A ring light has to hang in front of a robot's tool plate, round the camera's view. Please design the piece between plate and light.

Take the plate's vertical front face and the light's flat top as datums. Two M4 screws come through the plate from behind, one above the other, 10 and 35 mm above the light's top. The light weighs 380 g; its axis is 119 mm in front of the plate and 7 mm to one side of the screws' line. It has two M4 threads, 9 mm deep, in its top, in that same line, 54 and 63 mm from the plate.

The camera's own carrier starts 51 mm above the light's top. The camera's lens reaches back to 101 mm from the plate. Reckon with 20 m/s² in any direction, gravity included. We build 60 a year.

An upright bar does the job: 10 mm thick, 45 mm high and 69 mm long, milled from 6061. It stays 6 mm under the camera's carrier and ends well short of the lens.

The sideways direction is the soft one. The light pulls with 0.38 × 20 = 7.6 N. Even if the bar ran the full 119 mm, it would bend by 7.6 × 119³ / (3 × 70,000 × 3,750) = 0.016 mm, which the picture won't show.

The plate's screws enter tapped holes in the end face. The light's screws pass down through the bar's height. Their heads are sunk 22 mm, so standard M4 × 30 screws leave 7 mm in the light's threads. Only 1 mm of wall remains on each side of the 8 mm counterbores. That is thin, but the screw heads press on the floor below and not on these walls.

CAD program (build123d, mm):

```python
"""Light arm, about the middle of the robot's flange; -y is the front.

The plate's front face lies at y = -98, the light's top at z = -105 and the screws' line at x = -44.
"""

from build123d import *

PITCH = {3: 0.5, 4: 0.7, 5: 0.8, 6: 1, 8: 1.25, 10: 1.5, 12: 1.75, 16: 2}
CLEAR = {3: 3.4, 4: 4.5, 5: 5.5, 6: 6.6, 8: 9, 10: 11, 12: 13.5}
SINK = {3: 6.5, 4: 8, 5: 10, 6: 11, 8: 15, 10: 18, 12: 22}  # counterbores and spot faces
HEAD_X = (-49, 31)
HEAD_PLATE_Y = -88
HEAD_T = 10
CAMERA_ARM_Y = -165
LIGHT_ARM_Z = (-105, -60)
LIGHT_SINK = 22
LIGHT_SCREW_Y = (-152, -161)
LIGHT_ARM_SCREW_Z = (-70, -95)
X = Vector(1, 0, 0)
Y = Vector(0, 1, 0)
ORIGIN = Location()
CUT = Mode.SUBTRACT


def facing(point, way, across=None):
    """A place at point whose z looks along way."""
    return Plane(point, x_dir=across or (Y if abs(Vector(way).X) > 0.9 else X), z_dir=way).location


def raised(places, z):
    return [p * Pos(0, 0, z) for p in places]


def block(x, y, z, mode=Mode.ADD):
    """A box; each size is (from, to), or a width about the origin."""
    spans = [sorted(s) if isinstance(s, tuple) else (-s / 2, s / 2) for s in (x, y, z)]
    with Locations(tuple(a for a, b in spans)):
        Box(*(b - a for a, b in spans), align=Align.MIN, mode=mode)


def rod(d, z0, z1, at=ORIGIN, mode=Mode.ADD):
    """A cylinder along z of one place, or of each of a list."""
    with Locations(*raised(at if isinstance(at, list) else [at], (z0 + z1) / 2)):
        Cylinder(d / 2, abs(z1 - z0), mode=mode)


def holes(places, d, depth):
    rod(d, 0, -depth, places, CUT)


def tapped(places, m, depth):
    """Blind threads, with the drilled run-out below them."""
    holes(places, m, depth)
    holes(places, round(m - PITCH[m], 1), depth + 3 * PITCH[m])


def counterbored(places, m, through, sink):
    holes(places, CLEAR[m], through)
    holes(places, SINK[m], sink)


HEAD_FRONT = HEAD_PLATE_Y - HEAD_T
ARM_X = HEAD_X[0] + HEAD_T / 2
head_screws = lambda x, heights: [facing((x, HEAD_PLATE_Y, z), Y) for z in heights]
LIGHT_ARM_SCREWS = head_screws(ARM_X, LIGHT_ARM_SCREW_Z)
LIGHT_SCREWS = [Pos(ARM_X, y, LIGHT_ARM_Z[1]) for y in LIGHT_SCREW_Y]

with BuildPart() as arm:
    block((HEAD_X[0], HEAD_X[0] + HEAD_T), (CAMERA_ARM_Y - 2, HEAD_FRONT), LIGHT_ARM_Z)
    tapped(raised(LIGHT_ARM_SCREWS, -HEAD_T), 4, 9)
    counterbored(LIGHT_SCREWS, 4, LIGHT_ARM_Z[1] - LIGHT_ARM_Z[0], LIGHT_SINK)

result = arm.part
```
